A belt drive on the end of a linear actuator needs a guard that a fitter can take off without disturbing the wires inside, 2,000 a year, in a dusty machine hall. It closes onto a plate 170.4 x 78 x 10 mm with M3 threads at x ±81, z ±33 from the plate's centre, with z up and x to the left as one faces the plate's front; the drive stands up to 27 mm off the plate's front, its parts and leads spread to x ±84, and a clamp rises to z 35. A round connector, 20 mm across, stands on the plate at x -58.5, z -23 with its face 30 mm off the front and must stay reachable, and leads enter through open notches in the plate's -x end. The belt's tensioning screw sits in another open notch, in the +x end. The guard has to close them all.

A thin box with screw wells and a port suits die casting at this volume. I use A380, painted.

The box is 30 mm deep, so the connector's face lies flush in its port. The front is 1.8 mm thick, which leaves 28.2 mm inside, 1.2 mm more than the drive needs. The side walls are 1.5 mm at the rim. The outside has 1 degree of draft and the core 1.5, so both halves of the die release.

The port is 22 mm wide, 1 mm clear of the connector all round, and the cover lifts off over it.

Two cheeks, 1.5 mm thick, run back over the plate's ends with 0.3 to 0.5 mm of play. They close the notches at both ends and locate the cover lengthways while its screws go in; the screws set its height.

The screws sit in four deep wells with 2.5 mm floors close to the plate, so short M3 x 8 screws do.

CAD program (CadQuery, mm):

```python
"""Belt cover, drawn in place on its plate.

The plate's back lies on y = 0 and its front on y = 10, with y pointing out of the front. The plate's centre is at x = 43, z = 41.
"""

import math
import cadquery as cq

BODY_W = 85
CLEAR = {3: 3.4, 4: 4.5, 5: 5.5}
MOTOR_X = 86
CASE_PLAY = 0.3
PLATE_W = MOTOR_X + BODY_W - 2 * CASE_PLAY
PLATE_T = 10
PLATE_Z = (2, 80)
PLATE_H, PLATE_MID = PLATE_Z[1] - PLATE_Z[0], (MOTOR_X / 2, sum(PLATE_Z) / 2)
CASE_L, CASE_WALL, CASE_FACE, CASE_R = 40, 1.5, 1.8, 2
CASE_DRAFT, CORE_DRAFT, CHEEK_TAPER = 1, 1.5, 5
CHEEK_H = PLATE_H - 6
CASE_SCREWS = [(PLATE_MID[0] + x, PLATE_MID[1] + z) for x in (-81, 81) for z in (-33, 33)]
WELL_D, WELL_FLOOR = 6.4, 2.5
SOCKET_X, SOCKET_Z = -15.5, 18
SOCKET_PORT_D = 22
RIGHT = (1, 0, 0)
DRIVE = (0, 1, 0)
FAR = (0, -1, 0)


def case_plane(y):
    """A plane across the belt case that looks away from the body."""
    return cq.Plane(origin=(PLATE_MID[0], y, PLATE_MID[1]), xDir=RIGHT, normal=DRIVE)


def cone(at, out, r1, r2, length):
    """A cone that starts at r1 and runs toward out."""
    return cq.Workplane(obj=cq.Solid.makeCone(r1, r2, length, cq.Vector(*at), cq.Vector(*out)))


def drafted_hole(at, out, d, length, angle):
    """A cored hole that starts at d and widens toward out."""
    return cone(at, out, d / 2, d / 2 + length * math.tan(math.radians(angle)), length)


def belt_cover_skin():
    inner, lean = PLATE_W / 2 + CASE_PLAY, PLATE_T * math.tan(math.radians(CASE_DRAFT))
    outline = cq.Sketch().rect(2 * (inner + CASE_WALL), PLATE_H).vertices().fillet(CASE_R + 0.6).reset()
    skin = (
        cq.Workplane(case_plane(PLATE_T))
        .placeSketch(outline)
        .extrude(CASE_L - PLATE_T, taper=CASE_DRAFT)
        .faces(">Y")
        .edges()
        .fillet(CASE_R)
    )
    for side in (1, -1):  # cheeks that lap the plate's ends
        cheek = (
            cq.Workplane(case_plane(0))
            .center(side * (inner + CASE_WALL / 2 + lean), 0)
            .rect(CASE_WALL, CHEEK_H - 2 * PLATE_T * math.tan(math.radians(CHEEK_TAPER)))
            .workplane(offset=PLATE_T)
            .center(-side * lean, 0)
            .rect(CASE_WALL, CHEEK_H)
            .loft()
        )
        skin = skin.union(cheek)
    for x, z in CASE_SCREWS:
        skin = skin.cut(
            drafted_hole((x, PLATE_T + WELL_FLOOR, z), DRIVE, WELL_D, CASE_L - PLATE_T - WELL_FLOOR, CORE_DRAFT)
        )
    return skin


def belt_cover_room():
    wide, high = PLATE_W / 2 + CASE_PLAY, PLATE_H / 2 - CASE_WALL
    tower = WELL_D / 2 + CASE_WALL
    x, z = CASE_SCREWS[-1][0] - PLATE_MID[0] - tower, CASE_SCREWS[-1][1] - PLATE_MID[1] - tower
    half = [(x, -high), (x, -z), (wide, -z), (wide, z), (x, z), (x, high)]
    outline = (
        cq.Sketch()
        .polygon(half + [(-u, v) for u, v in reversed(half)] + half[:1])
        .vertices(cq.selectors.BoxSelector((-x - 0.1, -z - 0.1, -1), (x + 0.1, z + 0.1, 1)))
        .fillet(tower)
        .reset()
        .vertices(">X or <X or >Y or <Y")
        .fillet(2.5)
        .reset()
    )
    room = (
        cq.Workplane(case_plane(PLATE_T))
        .placeSketch(outline)
        .extrude(CASE_L - PLATE_T - CASE_FACE, taper=CORE_DRAFT)
        .faces(">Y")
        .edges()
        .fillet(1)
    )
    room = room.union(
        cone((SOCKET_X, CASE_L, SOCKET_Z), FAR, SOCKET_PORT_D / 2, SOCKET_PORT_D / 2 + 0.1, CASE_FACE)
    )
    for x, z in CASE_SCREWS:
        room = room.union(
            cone((x, PLATE_T + WELL_FLOOR, z), FAR, CLEAR[3] / 2 + 0.1, CLEAR[3] / 2 + 0.25, WELL_FLOOR)
        )
    return room


result = belt_cover_skin().cut(belt_cover_room())
```
